A camera window on the robot needs a wiper arm that also presses the blade on the glass.

Seen from the front, the pivot is 17 mm to the right of the lens axis and 36 mm above it. The view is 46 mm across and must be free at both ends of a 90° stroke, from hanging down to pointing left. The pivot shaft is 5.95 mm in diameter with flats 4.6 mm apart, and clamps the arm under a 7 mm washer.

The blade is 53 mm long and 3 mm wide at its back. It rocks on a pin 36.5 mm below the pivot, in a 9 mm wide holder that reaches back from an M3 screw 60 mm below the pivot. Its free lip stands 0.6 mm into the glass, and there it should press with about 1 N.

The motor stalls at 0.22 N m. Rain, grit and frost; 100 a year.

If the arm itself is the spring, it needs no hinge and no coil. It is flat 0.6 mm stainless 301, laser cut and tumbled, with no bend.

The strip is 7 mm wide, so its stiffness comes from 7 × 0.6³ / 12 = 0.126 mm⁴. Held at the washer and loaded at the blade's pin, it gives about 0.7 mm per newton. The 0.6 mm of lip then presses with close to 1 N.

The strip runs into the eye 5 mm to the side of the pivot, and the flats of the eye's hole are turned by 10°, so that the hanging arm leans away from the lens. Hanging down, the blade lies 28 mm from the lens axis, and at the other end of the stroke 27.5 mm. The view's edge is at 23 mm, so the blade leaves it free at both ends. The strip and the holder are wider, 3.5 mm and 4.5 mm to each side, but leave it free too. Hanging down, the holder clears the view by 0.5 mm and the strip by 1.5 mm; at the other end the strip clears it by 1 mm and the holder by 1.5 mm. On an arm that hangs straight, with its strip 9 mm to the side, strip and holder would cover the outermost 0.5 mm and 1.5 mm of the view. At the other end that strip would clear it by only 0.5 mm, so setting it further out is no cure.

The flats leave the arm 1.6° of play each way, enough for the hanging holder to cover 0.4 mm of the view. So the hanging arm is held away from the lens while its screw is tightened. At the other end the strip then still clears the view by 0.3 mm.

The 11 mm eye has a hole with two flats, 4.7 mm apart, which turns the arm without relying on friction. At stall the strip bends edgewise with 220 N mm / 4.9 mm³ = 45 MPa. A 9 mm round end carries the holder's screw.

The part in CadQuery (millimetres):

```python
"""Wiper arm."""

import cadquery as cq

STRIP = 0.6  # stainless spring strip
CLEAR = {1.6: 1.8, 3: 3.4, 4: 4.5, 5: 5.5, 6: 6.6, 8: 9}
WIPER_SHAFT = 6
WIPER_FLAT = 2.3
ARM_T = STRIP
ARM_W = 7
ARM_EYE = 11
ARM_OFFSET = 5
ARM_LEAN = 10  # degrees by which the hanging arm leans away from the lens
ARM_L = 60

eye = cq.Workplane("XY").circle(ARM_EYE / 2).extrude(ARM_T)
strip = (
    cq.Workplane("XY")
    .center(ARM_OFFSET, -(ARM_L + ARM_OFFSET / 2) / 2)
    .slot2D(ARM_L - ARM_OFFSET / 2 + ARM_W, ARM_W, 90)
    .extrude(ARM_T)
)
tip = cq.Workplane("XY").center(ARM_OFFSET, -ARM_L).circle(4.5).extrude(ARM_T)
tip_hole = cq.Workplane("XY").center(ARM_OFFSET, -ARM_L).circle(CLEAR[3] / 2).extrude(ARM_T)

flats = (
    cq.Workplane("XY")
    .rect(2 * WIPER_FLAT + 0.1, ARM_EYE)
    .extrude(ARM_T)
    .rotate((0, 0, 0), (0, 0, 1), -ARM_LEAN)
)
shaft_hole = cq.Workplane("XY").circle(WIPER_SHAFT / 2 + 0.05).extrude(ARM_T).intersect(flats)

arm = eye.union(strip).union(tip).cut(tip_hole).cut(shaft_hole)

result = arm
```
